A camera (22 g) and a laser rangefinder (16 g) have to look straight ahead through the nose window of a washing drone. Design what holds them.

Datum: the flat top of the front frame member, on the centreline, with x forward from the airframe's origin. The member is hollow under a 3 mm top wall, with two M3 threads through that wall at x = 170, y = ±28. The window's inner face is at x = 190, and its clear opening, 66 × 24 mm, is centred 30 mm above the datum. Each unit is a 28 × 28 × 16 mm case whose lenses stand 9 mm further out. Each has two M3 threads in its back, at opposite corners of a 20 mm square: upper right and lower left, seen from behind. They go side by side, centred at y = ±18 and on the window's height.

Vibration comes from rotors turning 39 times a second. The bay is sealed but can be damp. 100 a year.

Two light boxes facing forward above a flat seat ask for a simple angle. I cut it from 1.5 mm 5052 sheet, which takes a 2 mm inside radius without cracking, and bend it once.

The upright is 76 mm wide and 48 mm high. The two cases span 64 mm and end 44 mm above the seat, so both are backed over their full area. Its front face stands at x = 155.5. Case and lens add 25 mm, which leaves 9.5 mm to the glass.

The foot turns forward, under the sensors, and is 26 mm long. Its two screws then lie beneath the cases, so the bracket goes on first. The sensors follow, with screws from behind through the upright, where a driver still reaches.

All holes are 3.4 mm. M3 × 5 screws leave 3.5 mm of thread beyond the sheet, and so use the full 3 mm of the frame member's wall.

CAD program (CadQuery, mm):

```python
"""Sensor bracket."""

import cadquery as cq

WINDOW_Z = 524
TRAY_T = 1.5
TRAY_R = 2
BRACKET_X, BRACKET_FOOT, BRACKET_H, BRACKET_W = 154, 26, 48, 76
BRACKET_SCREWS = [(170, -28), (170, 28)]
SENSOR_Y = 18
SENSOR_HOLES = [(-10, 10), (10, -10)]
FRONT = (380, 440, 472, 59)
YOKE_H = 44
CLEAR = {3: 3.4, 4: 4.5, 5: 5.5, 6: 6.6}

SENSOR_Z = WINDOW_Z - FRONT[2] - YOKE_H / 2
SENSOR_SCREWS = [(s * SENSOR_Y + u, SENSOR_Z + v) for s in (-1, 1) for u, v in SENSOR_HOLES]

toe, face = BRACKET_X + BRACKET_FOOT, BRACKET_X + TRAY_T

bracket = (
    cq.Workplane("XZ")
    .polyline([(toe, 0), (BRACKET_X, 0), (BRACKET_X, BRACKET_H), (face, BRACKET_H), (face, TRAY_T), (toe, TRAY_T)])
    .close()
    .extrude(BRACKET_W / 2, both=True)
)
bracket = bracket.edges("|Y").edges(cq.NearestToPointSelector((BRACKET_X, 0, 0))).fillet(TRAY_R + TRAY_T)
bracket = bracket.edges("|Y").edges(cq.NearestToPointSelector((face, 0, TRAY_T))).fillet(TRAY_R)
bracket = (
    bracket.copyWorkplane(cq.Workplane("XY"))
    .pushPoints(BRACKET_SCREWS)
    .circle(CLEAR[3] / 2)
    .cutBlind(TRAY_T)
    .copyWorkplane(cq.Workplane("YZ", origin=(BRACKET_X, 0, 0)))
    .pushPoints(SENSOR_SCREWS)
    .circle(CLEAR[3] / 2)
    .cutBlind(TRAY_T)
)

result = bracket
```
